The base joint of a robot arm is driven through a hollow reducer input. This part takes the motor pinion's torque to that input. Heights are measured upward from the input's shoulder.

- Input seat: 54.04 mm diameter, 16 mm long, with a 4 × 4 × 14 mm parallel key.
- Pinion: 18 teeth, module 1.25, 20° pressure angle; axis 48.75 mm from the input's; teeth from −1 to 17 mm.
- Speed ratio between pinion and input: 3.33.
- Pinion torque: 4.8 N m rated, 14.3 N m peak, in both directions, at 3,000 rpm.
- Room: 120 mm diameter, from −4 to 18 mm. A bearing is pressed on above it afterwards.
- It runs in grease and must not slip or work loose.
- 400 a year.

The ratio and centre distance give 60 teeth of module 1.25: 1.25 × (18 + 60) / 2 = 48.75 mm. The tip diameter is 77.5 mm.

Peak tooth force is 14.3 / 0.01125 = 1,270 N. A 16 mm face fills the seat and stays inside the pinion's 18 mm, so small height errors don't shorten the contact.

The teeth reverse under load for years, so the gear is 16MnCr5, hobbed and case hardened. Each tooth is 0.03 mm thinner than half the pitch, which leaves running play.

The body is a plain ring, so broach and hob can both run straight through. The bore is 54 mm, ground after hardening, for 0.04 mm of press on the seat. The keyway is 1.8 mm deep and leaves 7.1 mm of steel below the tooth roots. Chamfers of 0.5 mm lead the ring onto its seat.

CAD program (CadQuery, mm):

```python
"""J1 centre gear."""

import math
import cadquery as cq

LEAD = 0.5  # lead-in chamfer of seats
KEYWAYS = {2: (1.2, 1.0), 3: (1.8, 1.4), 4: (2.5, 1.8), 5: (3, 2.3), 6: (3.5, 2.8)}  # DIN 6885: depth in shaft and hub
J1_MODULE = 1.25
J1_WHEEL = 60
J1_GEAR_W = 16
J1_SLEEVE_D = 54
BACKLASH = 0.03


def polar(r, angle):
    return r * math.cos(math.radians(angle)), r * math.sin(math.radians(angle))


def gear_outline(workplane, module, teeth, play):
    """Involute teeth of 20 degrees, one of them on the plane's x."""
    pitch = module * teeth / 2
    tip, root = pitch + module, pitch - 1.25 * module
    middle = (root + tip) / 2 - 0.1 * module

    def at(r, side, k):
        return polar(r, 360 * k / teeth + side * tooth_angle(r, pitch, module, play))

    outline = workplane.moveTo(*at(root, -1, 0))
    for k in range(teeth):
        outline = (
            outline.threePointArc(at(middle, -1, k), at(tip, -1, k))
            .threePointArc(at(tip, 0, k), at(tip, 1, k))
            .threePointArc(at(middle, 1, k), at(root, 1, k))
            .threePointArc(polar(root, 360 * (k + 0.5) / teeth), at(root, -1, k + 1))
        )
    return outline.close()


def tooth_angle(r, pitch, module, play):
    """Half a tooth's width at radius r, in degrees."""
    base = pitch * math.cos(math.radians(20))

    def involute(radius):
        a = math.acos(base / max(radius, base))
        return math.tan(a) - a

    return math.degrees((math.pi * module / 2 - play) / (2 * pitch) + involute(pitch) - involute(r))


def hub_keyway(bore, width, length):
    return cq.Workplane("XY").box(bore / 2 + KEYWAYS[width][1], width, length, centered=(False, True, False))


def tooth_gaps(module, teeth, length, play=BACKLASH):
    rim = cq.Workplane("XY").circle(module * (teeth / 2 + 2))
    return gear_outline(rim, module, teeth, play).extrude(length)


J1_GEAR_KEY = 4

gear = (
    cq.Workplane("XY")
    .circle(J1_MODULE * (J1_WHEEL + 2) / 2)
    .circle(J1_SLEEVE_D / 2)
    .extrude(J1_GEAR_W)
    .faces("|Z")
    .edges()
    .chamfer(LEAD)
    .cut(hub_keyway(J1_SLEEVE_D, J1_GEAR_KEY, J1_GEAR_W))
    .cut(tooth_gaps(J1_MODULE, J1_WHEEL, J1_GEAR_W))
)

result = gear
```
